- Closes the motor end of a screw-driven lift's frame, in clean-room air. 200 a year.
- Datum: screw axis (y across, z up) and the plate's inner face.
- Inner face, base plate: 126 wide, z −32 to −22; M5 threads at y ±45 and ±57, 4 mm dowels at y ±20, all at z −27.
- Inner face, two 17 mm rods: y ±53, z 88; 12 mm spigots 2.6 long, M6 threads.
- Inner face, 18 mm end stop: y −51, z −8, M5 thread. Pushes outward with up to 4 kN.
- A bearing housing passes through: 72 wide, z −22.5 to 21. The motor's mount begins 20 mm outside the inner face.
- Covers, 9.5 from the inner face: M5 screws at z 98, y ±32; M4 at y 63, z 20 and 72.
- Outer face: M16 × 1.5 socket (y 52.5, z −9), M4 earth screw (52.5, 10), M4 cable tie (44, 67).

The plate has to let a housing through its middle and still carry 4 kN at one side. I mill it from 6061-T6, 19 mm thick, which stays 1 mm clear of the motor's mount.

The window is 84 mm wide, 6 mm clear of the housing on each side, and leaves posts of 21 mm. Its arch is higher than the housing needs and takes out weight. Between base and rod, the stop bends its post with 4,000 × 19 × 96 / 115 = 63 N m. Where the screw's counterbore leaves 11.5 mm of width, that is about 92 MPa, against a yield of 240.

The socket's hole leaves only 2.5 mm on each side, so it sits in the other post. One dowel gets a round hole and the other a slot, so the plate lifts off by hand. The earth screw has a spot face of its own, left bare when the plate is anodised.

The model, in build123d:

```python
"""Motor plate. Origin: outer face, on the screw's axis. The bearing housing reaches through its arched window."""

import math
from build123d import *

LOAD_Z = 30  # centre of the window's arch, above the screw's axis
EDGE = 0.5  # chamfer on outlines and lead-ins
DRILL_POINT = 118
PITCH = {3: 0.5, 4: 0.7, 5: 0.8, 6: 1, 8: 1.25, 10: 1, 16: 1.5}  # fine threads: M10 x 1, and M16 x 1.5 on the socket
CLEARANCE = {3: 3.4, 4: 4.5, 5: 5.5, 6: 6.6, 8: 9}
COUNTERBORE = {4: (8, 4.5), 5: (9.5, 5.5), 6: (11, 6.5)}  # diameter, depth
DOWEL_D = 4
DOWEL_DEPTH = 6.2
DOWEL_SLIP_D, DOWEL_SLOT_L = 4.02, 5.5  # what is set on a pair of dowels has one sliding hole and one slot
FRAME_W, FRAME_TOP = 126, 98
PLATE_T, PLATE_R, PLATE_FOOT_R = 19, 10, 1
WINDOW_W, WINDOW_R, WINDOW_BOTTOM = 84, 6.5, -23.5
BASE_TOP = -22
BASE_BOTTOM = -32
BASE_MID = (BASE_TOP + BASE_BOTTOM) / 2
BASE_END_SCREWS = [(y, BASE_MID) for y in (-57, -45, 45, 57)]
BASE_END_DOWELS = [(-20, BASE_MID), (20, BASE_MID)]
ROD_SEAT_D = 12
ROD_SEAT_DEPTH = 3
RODS = [(-53, 88), (53, 88)]
SOCKET_AT = (52.5, -9)
SOCKET_M = 16
EARTH_AT = (52.5, 10)
EARTH_LAND = (9.5, 0.5)
EARTH_THREAD = 10
GUARD_SCREW_Y = (-32, 32)
GUARD_THREAD = 11
SIDE_SCREW_Z = (20, 72)
SIDE_THREAD = 9
STOP_AT = (-51, -8)
TIE_AT = (44, 67)
TIE_THREAD = 9
X, Y, Z = Vector(1, 0, 0), Vector(0, 1, 0), Vector(0, 0, 1)


def facing(normal, level, points):
    """Places on a face that looks along normal, at that coordinate; points give the other two, in x, y, z order."""
    k = [abs(v) for v in normal].index(1)
    return [Plane((*p[:k], level, *p[k:]), x_dir=Y if k == 0 else X, z_dir=normal).location for p in points]


def sink(*steps):
    """Cuts a round hole of (radius, depth) steps at each current location."""
    section = Face(Wire.make_polygon([(0, 0, 0), *((r, 0, -depth) for r, depth in steps), *([(0, 0, -steps[-1][1])] if steps[-1][0] else [])]))
    add(Solid.revolve(section, 360, Axis.Z), mode=Mode.SUBTRACT)


def point_length(d):
    return d / 2 / math.tan(math.radians(DRILL_POINT / 2))


def core_hole(m, thread):
    """Tap drill, and its depth at full diameter."""
    return round(m - PITCH[m], 1), thread + 2 * PITCH[m]


def tapped(m, thread):
    d, depth = core_hole(m, thread)
    sink((m / 2, 0), (m / 2, thread), (d / 2, thread), (d / 2, depth), (0, depth + point_length(d)))


def dowel_pilot(d, depth):
    """Drill before the reamer, and its depth at full diameter."""
    return round(d - 0.2, 1), depth + 1


def dowel_hole(d=DOWEL_D, depth=DOWEL_DEPTH):
    pilot, deep = dowel_pilot(d, depth)
    sink((d / 2, 0), (d / 2, depth), (pilot / 2, depth), (pilot / 2, deep), (0, deep + point_length(pilot)))


def hole_and_slot(normal, level, points, d=DOWEL_SLIP_D, length=DOWEL_SLOT_L, depth=DOWEL_DEPTH):
    """Seats for two dowels that stand in a row along y: the first locates, the second only clocks."""
    hole, slot = facing(normal, level, points)
    with Locations(hole):
        dowel_hole(d, depth)
    with BuildSketch(Plane(slot.position, x_dir=Y, z_dir=normal)) as sketch:
        SlotOverall(length, d)
    extrude(sketch.sketch, -depth, mode=Mode.SUBTRACT)


def drilled(d, depth):
    sink((d / 2, 0), (d / 2, depth))


def counterbored(m, through, depth=None):
    d, depth = COUNTERBORE[m][0], depth or COUNTERBORE[m][1]
    sink((d / 2, 0), (d / 2, depth), (CLEARANCE[m] / 2, depth), (CLEARANCE[m] / 2, through))


def seat(d, depth):
    """A bore with a lead-in."""
    sink((d / 2 + EDGE, 0), (d / 2, EDGE), (d / 2, depth))


def outline(corners):
    """A face from (u, v) or (u, v, radius) corners."""
    with BuildSketch() as sketch:
        with BuildLine():
            Polyline(*(c[:2] for c in corners), close=True)
        make_face()
        for u, v, radius in (c for c in corners if len(c) > 2):
            fillet(sketch.vertices().sort_by_distance((u, v, 0))[0], radius)
    face = sketch.sketch.face()
    return face if face.normal_at().Z > 0 else -face


def along_x(corners, x0, x1, mode=Mode.ADD):
    """Extrudes a (y, z) outline from x0 to x1."""
    extrude(Plane.YZ.offset(x0) * outline(corners), x1 - x0, dir=X, mode=mode)


PLATE_OUTLINE = [(-FRAME_W / 2, BASE_BOTTOM, PLATE_FOOT_R), (FRAME_W / 2, BASE_BOTTOM, PLATE_FOOT_R),
                 (FRAME_W / 2, FRAME_TOP, PLATE_R), (-FRAME_W / 2, FRAME_TOP, PLATE_R)]

with BuildPart() as plate:
    along_x(PLATE_OUTLINE, 0, PLATE_T)
    with BuildSketch(Plane.YZ) as window:
        with Locations((0, LOAD_Z)):
            Circle(WINDOW_W / 2)
            Rectangle(WINDOW_W, LOAD_Z - WINDOW_BOTTOM, align=(Align.CENTER, Align.MAX))
        fillet(window.vertices().group_by(Axis.Y)[0], WINDOW_R)
    extrude(amount=PLATE_T, mode=Mode.SUBTRACT)
    ends = plate.faces().sort_by(Axis.X)
    chamfer(ends[0].edges() + ends[-1].edges(), EDGE)
    with Locations(facing(X, PLATE_T, RODS)):
        seat(ROD_SEAT_D, ROD_SEAT_DEPTH)
    with Locations(facing(-X, 0, RODS)):
        counterbored(6, PLATE_T)
    with Locations(facing(-X, 0, [STOP_AT])):
        counterbored(5, PLATE_T)
    for points, d in ((BASE_END_SCREWS, CLEARANCE[5]), ([SOCKET_AT], SOCKET_M)):
        with Locations(facing(-X, 0, points)):
            drilled(d, PLATE_T)
    hole_and_slot(X, PLATE_T, BASE_END_DOWELS)
    with Locations(facing(Z, FRAME_TOP, [(PLATE_T / 2, y) for y in GUARD_SCREW_Y])):
        tapped(5, GUARD_THREAD)
    with Locations(facing(Y, FRAME_W / 2, [(PLATE_T / 2, z) for z in SIDE_SCREW_Z])):
        tapped(4, SIDE_THREAD)
    with Locations(facing(-X, 0, [TIE_AT])):
        tapped(4, TIE_THREAD)
    with Locations(facing(-X, 0, [EARTH_AT])):
        drilled(*EARTH_LAND)
        tapped(4, EARTH_THREAD)

result = plate.part
```
